A hand-turned lead screw moves the heater of a doner grill to and fro, and this part holds the screw's front end on the frame. The frame ends there in a 25 mm square tube with 2 mm walls. Measured from the centre of the tube's end, the screw's axis lies 24.5 mm to the right and 57.5 mm up, parallel to the tube. Its 8 mm journal runs in a flanged bush, 12 mm outside and 6 mm long under the flange. The knob slips before the screw pushes or pulls with more than 115 N. An M5 x 6 button-head screw sits in the support at the middle of the tube's end. Fat and cleaning water reach the place; 300 are needed a year.

The support has to carry 115 N at an axis that stands 45 mm above the tube's top. A flat plate does that, welded over the tube's end, which it also closes. It is laser cut from 6 mm stainless 304, so it welds to a stainless frame and needs no paint.

The thickness equals the bush's length under its flange. The bending moment is 115 × 45 = 5.2 N m; across the neck, about 20 mm wide, that gives some 43 MPa. The outline leans from the tube to the screw and ends in a rounded eye, with 12 mm from the axis to its top and right edges. The bush's hole is reamed to 12 mm, since a laser-cut hole is too rough for a press fit. An M5 thread sits at the middle of the tube's end. It goes right through, so its screw stays in and keeps fat and water out of the tube.

The part in CadQuery (millimetres):

```python
"""Rod support. x is to the right, y to the rear, z up; the centre of the tube's end lies at (209.5, -20, 92.5)."""

import cadquery as cq

TUBE = 25
BAR_X = 197
BAR_FRONT = -20
BAR_LOW = 80
BAR_TOP = BAR_LOW + TUBE
ROD_X = 234
ROD_Z = 150
ROD_SUPPORT_T = 6

MID_Y = BAR_FRONT - ROD_SUPPORT_T / 2

support = (
    cq.Workplane("XZ", origin=(0, BAR_FRONT, 0))
    .polyline([
        (BAR_X + 1, BAR_LOW),
        (BAR_X + TUBE, BAR_LOW),
        (BAR_X + TUBE, BAR_TOP + 8),
        (ROD_X + 12, ROD_Z - 12),
        (ROD_X + 12, ROD_Z + 12),
        (ROD_X - 14, ROD_Z + 12),
        (BAR_X + 1, BAR_TOP + 2),
    ])
    .close()
    .moveTo(ROD_X, ROD_Z).circle(12 / 2)
    .moveTo(BAR_X + TUBE / 2, BAR_LOW + TUBE / 2).circle(5 / 2)
    .extrude(ROD_SUPPORT_T)
)

# Rounded corners
support = (
    support
    .edges("|Y and <Z").fillet(3)
    .edges(cq.selectors.NearestToPointSelector((BAR_X + TUBE, MID_Y, BAR_TOP + 8))).fillet(10)
    .edges(cq.selectors.NearestToPointSelector((ROD_X + 12, MID_Y, ROD_Z - 12))).fillet(10)
    .edges("|Y and >Z").fillet(11)
)

result = support
```
